Two lanes of spray heads leave a sorter through this upright plate. Uphill of it, air jets blow away any head that does not hang between its rails; the plate stops those that have rolled off. It stands between a front wall at y = 0 and a back wall at y = 144 mm. Each lane is a pair of 1.5 mm rails, 8.6 mm apart and 34 mm deep, climbing at 28°. Their tops cross the plate at y = 36, z = 73 and at y = 108, z = 3. The rails run on 77 mm beyond it and need its support. Hanging heads have a Ø20 collar; measured upright, they rise 33 mm above the rails' tops and their tails reach 36 mm below them. Cover strips 8 mm wide end against the plate, 41 to 49 mm above each lane's rails. Below, a return slide's floor climbs from z = −110 at the front to −58 at the back, with walls 28 mm high. Need: 40 a year, rustproof and unpainted.

The plate is a gauge and a bracket at once. As a bracket it carries four overhanging rails and two cover strips by welds, so it is 3 mm stainless steel. As a gauge it has one keyhole a lane, which a laser cuts in the same pass as the outline.

The keyhole's lower part is 11.6 mm wide, the outside of a rail pair, so it keeps the rails from spreading; an 8.6 mm spacer between them holds their gap for welding. It reaches 39 mm down, past rails 34 mm deep and tails that hang to 36 mm. Above, it widens to 26 mm: a hanging collar passes with 3 mm each side, while a head lying across is held back. One lying lengthwise is only 20 mm wide and would pass, so clearing it is left to the jets. It ends 38 mm above the rails. That clears the heads and leaves metal behind the end of each cover strip for its weld.

The bottom edge runs parallel to the slide, 15 mm above its floor. The slide's 28 mm walls overlap it, so nothing rolls out underneath.

The model, in FreeCAD:

```python
"""Return baffle. Stops what has rolled off, and carries the rails and knee covers."""

import math
import FreeCAD as App
import Part
from FreeCAD import Vector

COLLAR_D = 20
EDGE_BREAK, NICK_L = 0.2, 20  # cut edges that a hand meets are broken, except in bend reliefs up to this size
SKIN = 1.5
COLLAR_X = -355
LANE_SLOT = 8.6
LANE_T = 3
LANE_STEP = 0.5
SORTER_Y, SORTER_Z, SORTER_W, SORTER_SLOPE, SORTER_SLOTS = 1605, 1216, 144, 28, (36, 108)
SORTER_DROPS = (0, 70)
SORTER_KNEE = 32
RETURN_AT = (-214, 1265, 982)
RETURN_W = 124
RETURN_SLOPE = 20
SIDES = (-1, 1)


def tan(degrees):
    return math.tan(math.radians(degrees))


def plate(between, outline):
    """Extrudes an outline along X (corners y, z)."""
    low, high = between
    points = [Vector(low, y, z) for y, z in outline]
    return Part.Face(Part.makePolygon(points + points[:1])).extrude(Vector(high - low, 0, 0))


SORTER_X = COLLAR_X - 2 * LANE_STEP
RETURN_X = [RETURN_AT[0] - SORTER_X + s * RETURN_W / 2 for s in SIDES]
BAFFLE_X = (RETURN_X[0] - LANE_T, RETURN_X[0])


def rail_top(lane, x):
    return SORTER_KNEE - SORTER_DROPS[lane] + x * tan(SORTER_SLOPE)


low = [(y, RETURN_AT[2] - SORTER_Z + (SORTER_Y + y - RETURN_AT[1]) * tan(RETURN_SLOPE) + 15) for y in (0, SORTER_W)]
top, rails, heads = rail_top(0, BAFFLE_X[0]) + 52, LANE_SLOT / 2 + SKIN, COLLAR_D / 2 + 3

baffle = plate(BAFFLE_X, [*low, (SORTER_W, top - 15), (SORTER_W / 2, top), (0, top)])
corners = [Vector(sum(BAFFLE_X) / 2, y, z) for y, z in ((SORTER_W, top - 15), (0, top))]
baffle = baffle.makeFillet(4, [e for e in baffle.Edges if any((e.CenterOfMass - c).Length < 1e-3 for c in corners)])

for lane, y in enumerate(SORTER_SLOTS):
    z = rail_top(lane, BAFFLE_X[0])
    baffle = baffle.cut(plate(BAFFLE_X, [(y + s * u, z + v) for s in SIDES for u, v in ((rails, -39), (rails, -8), (heads, -2), (heads, 38))[::s]]))

result = baffle.makeChamfer(EDGE_BREAK, [e for e in baffle.Edges if e.Length > NICK_L])
Part.show(result)
```
